In the air conditioner of an outdoor drone dock, this pipe leads liquid R134a from the filter drier up to the evaporator, at up to 26 bar. Taking the dock's centre on the ground as origin, the drier's socket has its mouth at x 233, y 237, z 150, and the evaporator's at x 124, y 200, z 292. Both face +x, take a 6 mm pipe 10 mm deep, and are closed by a crimped ring.

On its way the pipe passes a deck at z 257, in a slot 9 mm wide about y 209, which is open toward +x and ends at x 253.5. The side panel stands at x 270. Both units are fixed to one frame, so they don't move against each other. 3,000 pipes a year.

Both sockets face the same way, so a U-shaped pipe can be pushed into both at once from the side. The U is flat: two bends of 90° in one plane, which leans by about 15° to meet the two different y positions. That makes it quick to bend and easy to check.

Soft copper, 6 mm with a 0.8 mm wall, bends cold and suits crimped joints. At 26 bar the hoop stress is 2.6 x 4.4 / 1.6 = 7 MPa, so pressure doesn't set the wall. The bend radius is 16 mm, 2.7 diameters. It leaves 9 mm of straight pipe outside the drier's socket.

The riser stands at x 258, 1.5 mm clear of the slot's end and 9 mm clear of the panel. As neither unit moves, no loop is needed, and the whole pipe takes about 312 mm of tube.

The part in build123d (millimetres):

```python
"""Liquid pipe."""

import math
from build123d import *

X = Vector(1, 0, 0)
CUT = Mode.SUBTRACT
CONDENSER_Y = 237
EVAPORATOR = (40, 140, 80)
EVAPORATOR_X = 90
PORT_L = 14
PORT_DEPTH = 10
PIPE_BEND = 16
PIPE_WALL = 0.8
DRIER_Z = (100, 150)
RISER_X = 258
EVAPORATOR_PORT_X = EVAPORATOR_X + EVAPORATOR[0] / 2 + PORT_L
LIQUID = ([(233, CONDENSER_Y, DRIER_Z[1]), (RISER_X, CONDENSER_Y, DRIER_Z[1]), (RISER_X, 200, 292), (EVAPORATOR_PORT_X, 200, 292)], 6)


def tan(degrees):
    return math.tan(math.radians(degrees))


def bends(corners, r):
    """For each inner corner of a run: where its bend starts and ends, and the headings there."""
    points = [Vector(corner) for corner in corners]
    heads = [(b - a).normalized() for a, b in zip(points, points[1:])]
    reach = [r * tan(into.get_angle(out) / 2) for into, out in zip(heads, heads[1:])]
    return [(point - into * t, point + out * t, into, out) for point, into, out, t in zip(points[1:], heads, heads[1:], reach)]


def pipe_run(pipe):
    """Its corners, with both ends as deep in their sockets as they go."""
    first, *corners, last = (Vector(corner) for corner in pipe[0])
    return [first - X * PORT_DEPTH, *corners, last - X * PORT_DEPTH]


pipe = LIQUID

corners = pipe_run(pipe)
with BuildPart() as tube:
    with BuildLine():
        here = corners[0]
        for start, end, into, _ in bends(corners, PIPE_BEND):
            Line(here, start)
            TangentArc(start, end, tangent=into)
            here = end
        Line(here, corners[-1])
    with BuildSketch(Plane(corners[0], z_dir=X)):
        Circle(pipe[1] / 2)
        Circle(pipe[1] / 2 - PIPE_WALL, mode=CUT)
    sweep()

result = tube.part
```
